- Fixes a folding landing leg under a drone's arm, next to the motor pod.
- Datum: leg pivot; X outward along the arm, Y across, Z up.
- Arm: ground carbon tube, 36 mm outside, axis at z 34. It ends at x 31, where the pod begins. A 3 mm dowel stands 3 mm out of its underside at x 16.
- Leg: 8.2 mm web with a 0.8 mm washer on each side, on a 4 mm pin. It must stay free after the clamp is tightened.
- Leg stop: the web's heel bears upwards at z 8.4, from x 14 to 29.
- Leg latch: sprung pin along Y at (9.3, 2.5), with a 5 mm body entering from +Y and a 3 mm neck leaving at −Y.
- Landing load: 47 N up at the foot, 71 mm outboard of the pivot and 219 mm below.
- Outdoors; 2,000 a year.

The clamp must grip a thin carbon tube and carry 47 × 0.071 = 3.3 N m from the leg. Band and ears have one section along the arm, so it is sawn from an extruded 6061-T6 profile, 38 mm long, then bored and milled.

The band is 1.8 mm thick and bored to the tube's 36 mm, so it closes evenly. Two M3 pinch screws, 22 mm apart, draw it together across a 3.4 mm slit. The same slit takes the tube's dowel, which sets the leg's angle.

The ears are 3.9 mm thick and stand 10.4 mm apart, 0.6 mm more than web and washers, so that tightening the band does not jam the leg.

The slot between them ends at z 8.4 in two flat lips. The heel lands there, and weight on the leg presses it open against solid metal. The latch hole is 5 mm in one ear and 3 mm in the other.

The model, in build123d:

```python
"""Leg clamp."""

import math
from build123d import *

M3_CLEAR = 3.4
ARM_D = 36
ARM_END = 421
FORK_W = 18.2
PIN_HOLE = 4
CLAMP_L, CLAMP_WALL, CLAMP_SLIT = 38, 1.8, 3.4
LEG_R = 390
LEG_Z = -34
EAR_R, LIP_Z, PINCH_X, PINCH_Z = 7, 8.4, (0, 22), 12.2  # from the pivot
WEB_T = 8.2
WASHER_T = 0.8
LEG_PLAY = 0.6  # on the ground tube, the ears close by 0.4 at most as the bored band grips
LATCH_R = 9.6
LATCH_ANGLE = 15
LATCH_D = 5
LATCH_NECK_D = 3
DOWN = (Align.CENTER, Align.CENTER, Align.MAX)


def sin(degrees):
    return math.sin(math.radians(degrees))


def cos(degrees):
    return math.cos(math.radians(degrees))


def polar(radius, degrees):
    return radius * cos(degrees), radius * sin(degrees)


CLAMP_X = (ARM_END - CLAMP_L - LEG_R, ARM_END - LEG_R)
EAR_TIP = (CLAMP_X[1], LIP_Z - 1)
EAR_TOUCH = math.degrees(math.atan2(EAR_TIP[1], EAR_TIP[0]) - math.acos(EAR_R / math.hypot(*EAR_TIP)))
LATCH = polar(LATCH_R, LATCH_ANGLE)


def clamp_section(bore=ARM_D):
    with BuildSketch() as section:
        with Locations((0, -LEG_Z)):
            Circle(ARM_D / 2 + CLAMP_WALL)
            Rectangle(FORK_W, EAR_R - LEG_Z, align=(Align.CENTER, Align.MAX))
        fillet(section.vertices().filter_by(lambda v: 0 < v.Y < -LEG_Z - 1), 0.8)
        with Locations((0, -LEG_Z)):
            Circle(bore / 2, mode=Mode.SUBTRACT)
        with Locations((0, LIP_Z)):
            Rectangle(WEB_T + 2 * WASHER_T + LEG_PLAY, -LEG_Z, align=(Align.CENTER, Align.MAX), mode=Mode.SUBTRACT)
    return section.sketch


def ear_outline():
    """The clamp from the side."""
    with BuildSketch() as outline:
        with BuildLine():
            Polyline((-EAR_R, 0), (-EAR_R, 2 * ARM_D), (CLAMP_X[1], 2 * ARM_D), EAR_TIP, polar(EAR_R, EAR_TOUCH))
            ThreePointArc(polar(EAR_R, EAR_TOUCH), (0, -EAR_R), (-EAR_R, 0))
        make_face()
    return outline.sketch


with BuildPart() as clamp:
    extrude(Plane.YZ.offset(CLAMP_X[0]) * clamp_section(), amount=CLAMP_L, dir=(1, 0, 0))
    extrude(Plane.XZ * ear_outline(), amount=ARM_D, both=True, mode=Mode.INTERSECT)
    with Locations((0, 0, -LEG_Z)):
        Box(2 * CLAMP_L, CLAMP_SLIT, -LEG_Z, align=DOWN, mode=Mode.SUBTRACT)
    with BuildSketch(Plane.XZ):
        Circle(PIN_HOLE / 2)
        with Locations(*[(x, PINCH_Z) for x in PINCH_X]):  # M3
            Circle(3 / 2)
        with Locations(LATCH):
            Circle(LATCH_NECK_D / 2)
    extrude(amount=FORK_W / 2, both=True, mode=Mode.SUBTRACT)
    with BuildSketch(Plane.XZ):
        with Locations(*[(x, PINCH_Z) for x in PINCH_X]):
            Circle(M3_CLEAR / 2)
    extrude(amount=FORK_W / 2, mode=Mode.SUBTRACT)
    with BuildSketch(Plane.XZ):
        with Locations(LATCH):
            Circle(LATCH_D / 2)
    extrude(amount=-FORK_W / 2, mode=Mode.SUBTRACT)

result = clamp.part
```
